Behind a row of 40 feeder slots at 16 mm pitch, operators need to read the slot numbers from the front, looking down over the feeders. Measure back from the rear face of the upright comb that locates the feeders, and up from the shelf's top.

- The comb is 28 mm high and 676 mm long. Its foot, 2 mm thick, lies on the shelf and runs back to 35 mm.
- Nine M4 screws at 80 mm pitch, centred on the row, hold the comb's foot at 28 mm back. This part shares them.
- Feeder pins stick out 6 mm behind the comb. Keep at least 10 mm free there, open above, for vacuuming out tape scraps.
- Docked feeders stand 62 mm high right up to the comb's front face.
- Provide a surface at least 10 mm wide for a printed number strip.
- It must survive a hand leaning on it with 150 N.
- Wiped with isopropanol; 1,200 needed yearly.

This is one strip of 2 mm 304 sheet, laser cut and folded twice. Passivated stainless stands the wiping and leaves a clean face for the number strip.

The foot lies on the comb's foot and ends level with it, 35 mm back. Its nine 4.5 mm holes are 14 mm behind the upright web, far enough from the fold for the brake's die. The web's front face is 12 mm behind the comb, so 6 mm stay free beyond the pins' ends.

Above the web a 14 mm flange leans back at 45 degrees and faces someone looking down from the front. About 12.7 mm of it is flat, enough for the strip, and its edge is 55 mm above the shelf. Docked feeders stand 7 mm higher than that: looking down at 30 degrees, one sees only the flange's top 6 mm over them. So the strip goes along the flange's edge, with its numbers in the top 5 mm. The outer corners are rounded to 2 mm.

A 150 N push at the top edge acts about 51 mm above the foot. Spread over 100 mm of length, that is 150 x 51 / (100 x 2² / 6) = 115 MPa, about half of yield.

The model, in CadQuery:

```python
"""Number wall. The comb's rear face is at y = 172, and +y points back; z is up from the shelf's top."""

from math import cos, radians, sin, tan
import cadquery as cq

SHEET = 2
CLEAR = {3: 3.4, 4: 4.5, 6: 6.6, 8: 9}  # ISO 273 clearance holes
EDGE_R = 2  # sheet corners that hands pass
WALL_L, WALL_Y, WALL_H, NUMBER_W, NUMBER_TILT = 676, 170, 44, 14, 45
CHANNEL_W = 12
WALL_FOOT = 37
COMB_MID, TOE_Y = WALL_Y + SHEET / 2, WALL_Y + WALL_FOOT
NUMBER_MID = COMB_MID + CHANNEL_W + SHEET
NUMBER_LINE = [(TOE_Y, 1.5 * SHEET), (NUMBER_MID, 1.5 * SHEET), (NUMBER_MID, WALL_H),
               (NUMBER_MID + NUMBER_W * sin(radians(NUMBER_TILT)), WALL_H + NUMBER_W * cos(radians(NUMBER_TILT)))]
WALL_SCREW_D, WALL_SCREW_PITCH, WALL_SCREW_Y = 4, 80, 200
WALL_SCREWS = [(i * WALL_SCREW_PITCH, WALL_SCREW_Y) for i in range(-4, 5)]


def side(t):
    """Corners of the sheet's face at t from its middle line, positive on the outside of the bends."""
    tilt = radians(NUMBER_TILT)
    end_y, end_z = NUMBER_LINE[-1]
    return [(TOE_Y, 1.5 * SHEET - t), (NUMBER_MID - t, 1.5 * SHEET - t),
            (NUMBER_MID - t, WALL_H + t * tan(tilt / 2)),
            (end_y - t * cos(tilt), end_z + t * sin(tilt))]


def edge_at(x, point):
    """Selector of the edge whose middle is at x and the (y, z) point."""
    return cq.selectors.NearestToPointSelector((x, *point))


outside, inside = side(SHEET / 2), side(-SHEET / 2)

wall = (
    cq.Workplane("YZ")
    .polyline(outside + inside[::-1])
    .close()
    .extrude(WALL_L / 2, both=True)
    # bends
    .edges(edge_at(0, outside[1]) + edge_at(0, outside[2]))
    .fillet(2 * SHEET)
    .edges(edge_at(0, inside[1]) + edge_at(0, inside[2]))
    .fillet(SHEET)
    # top corners
    .edges(edge_at(-WALL_L / 2, NUMBER_LINE[-1]) + edge_at(WALL_L / 2, NUMBER_LINE[-1]))
    .fillet(EDGE_R)
)

screw_holes = cq.Workplane("XY").pushPoints(WALL_SCREWS).circle(CLEAR[WALL_SCREW_D] / 2).extrude(WALL_H)

result = wall.cut(screw_holes)
```
